- The part covers the open cab of a small indoor robot truck.
- Datum: centre of the cab's screw pattern, on top of the roof brackets.
- It rests on two cross strips, each 20 mm wide, 35 mm ahead of the datum and 35 mm behind it.
- Each strip takes three M4 screws: on the centre line and 35 mm to either side.
- The cab is 120 mm wide outside and 116 mm inside.
- Room: a mast leaning back comes to 47 mm ahead of the datum, 5 mm above it. Behind, the cab's sides end at 47 mm.
- People pick the truck up by this part: 17 N, at worst midway between the strips.
- Quantity: 500 a year.

Two flat strips and a light load need only a flat plate. It is 90 × 116 × 2 mm, laser cut from 5052-H32, deburred because hands hold it, and anodised.

The length leaves 3 mm to the leaning mast in front and 1 mm to the ends of the cab's sides behind. The width matches the inside of the cab, so no edge overhangs.

Lifting is the case to check. With 17 N midway between strips 70 mm apart, the moment is 17 × 70 / 4 = 298 N mm. The section there, less three holes, has a modulus of 68 mm³, which gives 4.4 MPa. The sheet yields at well over 100 MPa.

The 4.5 mm holes form a grid of three by three at 35 mm. The outer two rows meet the strips; the middle row carries no screw.

The model, in FreeCAD:

```python
"""Roof.
x runs to the rear from the plate's middle, which lies 1 mm behind the datum; z runs up from the underside.
CAB_MID and ROOF_X are the places of the screw pattern's centre and the plate's middle behind the front axle."""

import FreeCAD as App
import Part
from FreeCAD import Vector

T = 2
HOLE = 4.5  # M4 clearance
CORNER_R = 1.5
WIDTH = 120
INSIDE = WIDTH - 2 * T
BRACKET_PITCH = 35
CAB_PITCH = 35
CAB_MID = 48
ROOF_L = 90
ROOF_X = 49

plate = Part.makeBox(ROOF_L, INSIDE, T, Vector(-ROOF_L / 2, -INSIDE / 2, 0))
corners = [e for e in plate.Edges if e.BoundBox.ZLength > T / 2]
plate = plate.makeFillet(CORNER_R, corners)

holes = []
for i in (-1, 0, 1):
    for j in (-1, 0, 1):
        x = CAB_MID - ROOF_X + i * CAB_PITCH
        y = j * BRACKET_PITCH
        holes.append(Part.makeCylinder(HOLE / 2, T + 2, Vector(x, y, -1)))
plate = plate.cut(holes)

result = plate
Part.show(result)
```
